- Pushes the tongue out of a seat belt buckle when it is released. With the buckle open, it also props up the latch's tooth.
- Datum: the latched tongue's tip (x, positive toward the mouth) and the top of the steel floor (z).
- Tongue: 22 mm wide, from z 0.2 to 3.2, its nose bevelled 0.6 mm deep at 20 degrees.
- Floor: 2 mm thick. Its slot is 12 mm wide from x -23.5 to -12, then 7.4 mm wide up to x 5.5. The side walls are 26.5 mm apart.
- Spring: in the plane of the floor, 4.6 mm inside. Its front end is at x -10.5 when latched. It pushes with 18 N there.
- Travel: at least 10 mm.
- The open tooth's lower edge rests at about z 3.1 and x 10.7. If a half-inserted tongue is drawn back, the tooth must pass back onto this piece.
- 3.1 mm of room under the floor. Dust, no upkeep.
- 50,000 a year.

It has to slide along the floor and stay there without a separate guide, so it straddles the floor like an H. A plate 20 mm wide runs on top, a 7 mm keel passes through the slot, and an 11 mm foot runs beneath. The foot enters through the wide part of the slot and is then held by the narrow part, with 1.8 mm on each side.

The keel's front meets the slot's end after 12.5 mm. The plate then lies under the tooth. Its top is level with the tongue's, so the tooth changes over without a step. The nose is bevelled 0.8 mm deep at the tongue's 20 degrees, to pick the tooth up again.

Acetal slides on steel without grease. The mould opens along the travel, so the H needs no side core. A 4.2 mm spigot, 3 mm long, centres the spring, and a 2 mm hole through spigot and keel keeps the moulding free of lumps.

The model, in CadQuery:

```python
"""Ejector. An H that runs in the floor's slot; its z points to the buckle's mouth, and its x up.

With the buckle latched, the origin lies at x -10.5 and z 1.7 from the brief's datum.
"""

from math import radians, tan
import cadquery as cq

PLAY = 0.2
TONGUE_T = 3
TONGUE_TIP = -68.5
TIP_ANGLE = 20
BUCKLE_X = -32
CH_T = 2
CH_FLOOR = -1.7
CH_UNDER = CH_FLOOR - CH_T
SPIGOT_L = 3
EJECTOR_Y = 10
KEEL_X = -47
KEEL_L = 3.5
KEEL_Y = 3.5
FOOT_Y = 5.5
FOOT_T = 1.5
EJECTOR_SEAT = -60
EJECTOR_BEVEL = 0.8
EJECTOR_SPRING = 0.7, 6, 13, 27.5, KEEL_X - EJECTOR_SEAT


def drafted_block(u0, u1, half_width, height, angle):
    """Extrudes a rectangle with draft."""
    return (
        cq.Workplane("XY")
        .center((u0 + u1) / 2, 0)
        .rect(u1 - u0, 2 * half_width)
        .extrude(height, taper=angle)
    )


def spigot(spring):
    """The diameter of the spigot that centres a coil spring."""
    return spring[1] - 2 * spring[0] - 2 * PLAY


top, bottom, nose, crest = CH_FLOOR + PLAY / 2, CH_UNDER - PLAY, TONGUE_TIP - BUCKLE_X - KEEL_X, TONGUE_T / 2

plan = cq.Sketch().rect(crest - top, 2 * EJECTOR_Y).vertices().fillet(0.5)
ejector = (
    cq.Workplane("XY", origin=((top + crest) / 2, 0, 0))
    .placeSketch(plan)
    .extrude(nose, taper=0.5)
)

# Its nose is bevelled, to take the tooth over from the tongue's bevel when a half-inserted tongue is drawn back
bevel = (
    cq.Workplane("XZ")
    .polyline([
        (crest - EJECTOR_BEVEL, nose),
        (crest, nose),
        (crest, nose - EJECTOR_BEVEL / tan(radians(TIP_ANGLE))),
    ])
    .close()
    .extrude(2 * EJECTOR_Y, both=True)
)
ejector = ejector.cut(bevel)

# The keel starts inside the foot and ends inside the body
foot = drafted_block(bottom - FOOT_T, bottom, FOOT_Y, KEEL_L, 0.6)
keel = drafted_block(bottom - FOOT_T / 2, 0, KEEL_Y, KEEL_L, 0.6)
ejector = ejector.union(foot.union(keel))

spigot_r = spigot(EJECTOR_SPRING) / 2
pin = cq.Solid.makeCone(
    spigot_r,
    spigot_r - SPIGOT_L * tan(radians(5)),
    SPIGOT_L,
    cq.Vector(CH_FLOOR - CH_T / 2, 0, 0),
    cq.Vector(0, 0, -1),
)
ejector = ejector.union(cq.Workplane(obj=pin))

result = ejector.faces("<Z").workplane(centerOption="CenterOfMass").hole(2)
```
